Two flat hub plates of a drone must be held 45 mm apart, inner face to inner face, while the arms are still out. This part does that at six places. The arms then slide in, and their weight pulls on it through the upper plate until the clamps beside it are tightened. The clamps' nuts draw that plate down by up to 0.2 mm, which presses on it. Allow 500 N either way; the clamps carry the flight loads.

At each place both plates have a 3.4 mm hole on one common axis. An M3 x 8 button screw enters from outside at each end, through 3 mm of plate below and 2.5 mm above. The plate's edge is as near as 9 mm to that axis, so stay within 16 mm across. It sits under a cover, out of the rain. Quantity: 900 a year.

Only the length matters here, so the part should be little more than a cut piece of bar. I turn it from 6 mm 6061 bar and leave the outside as drawn. The lathe faces it to 45 mm, breaks the edges by 0.3 mm, and drills and taps both ends.

The screws reach 5 mm in at the lower end and 5.5 mm at the upper. The M3 threads are 8 mm deep, with the core drilled 1 mm deeper, so a screw clamps its plate before it runs out of thread. Both ends are alike, and the spacer can't be fitted upside down.

Six millimetres leaves a 1.5 mm wall around the thread, or 21 mm² of metal. At 500 N that is 24 MPa, about a tenth of 6061-T6's yield strength, which is enough for a part that carries no flight load.

CAD program (OpenSCAD, mm):

```openscad
// Plate spacer.

$fn = 96;

PITCH = 0.5;  // M3
HUB_GAP = 45;
SPACER_D = 6;
SPACER_TAP = 8;
THREAD_D = 3;
CHAMFER = 0.3;
eps = 0.01;

// A hole going up from the origin.
module hole(d, depth) {
    translate([0, 0, -eps])
        cylinder(d = d, h = depth + eps);
}

// A blind thread, with its core drilled two pitches deeper.
module tapped(d, depth) {
    hole(d, depth);
    hole(d - PITCH, depth + 2 * PITCH);
}

module spacer() {
    r = SPACER_D / 2;
    difference() {
        rotate_extrude()
            polygon([
                [0, 0],
                [r - CHAMFER, 0],
                [r, CHAMFER],
                [r, HUB_GAP - CHAMFER],
                [r - CHAMFER, HUB_GAP],
                [0, HUB_GAP]
            ]);
        tapped(THREAD_D, SPACER_TAP);
        translate([0, 0, HUB_GAP])
            mirror([0, 0, 1])
                tapped(THREAD_D, SPACER_TAP);
    }
}

spacer();
```
